Each end of a magnet rotor gets one of these, 120,000 a year in all, to close off the magnets and to hold the putty that balances the rotor at up to 5000 rpm. It sits on a shaft seat 17.05 across, against a steel core 24.6 across that carries ten magnets out to 29.84, with a fibre band of 30.2 round them. At one end a shaft collar of 19 lies against its other face, and the finished rotor must pass through a 30.8 opening.

A steel plate across the magnets' ends would short their field from pole to pole, so the ring is aluminium. It is a flat shape in 1 mm 5052 sheet, which a press makes in one die, with bore and outline cut together so that the ring itself adds little imbalance.

The 17 bore presses on to the 17.05 seat. At 29.8 across, the ring covers the magnets almost to their edge and stays within the band, so it can't catch as the rotor goes in.

Putty on a smooth face could fly off at speed. Five holes of 1.5, evenly spaced, key it. They lie at radius 10.4, which puts them just outside the 19 collar and over the core rather than the magnets.

The model, in build123d:

```python
"""Balance ring."""

import math
from build123d import *

POLES = 10
CORE_BORE = 17
RING_D, RING_T, RING_HOLE, RING_HOLE_R = 29.8, 1, 1.5, 10.4


def polar(radius, degrees):
    return radius * math.cos(math.radians(degrees)), radius * math.sin(math.radians(degrees))


RING_HOLES = [polar(RING_HOLE_R, 720 / POLES * k) for k in range(POLES // 2)]


def ring(outside, inside, height):
    with BuildPart() as plain:
        with BuildSketch():
            Circle(outside / 2)
            Circle(inside / 2, mode=Mode.SUBTRACT)
        extrude(amount=height)
    return plain.part


with BuildPart() as plate:
    add(ring(RING_D, CORE_BORE, RING_T))
    with Locations(*RING_HOLES):  # they key the balancing putty
        Hole(RING_HOLE / 2)

result = plate.part
```
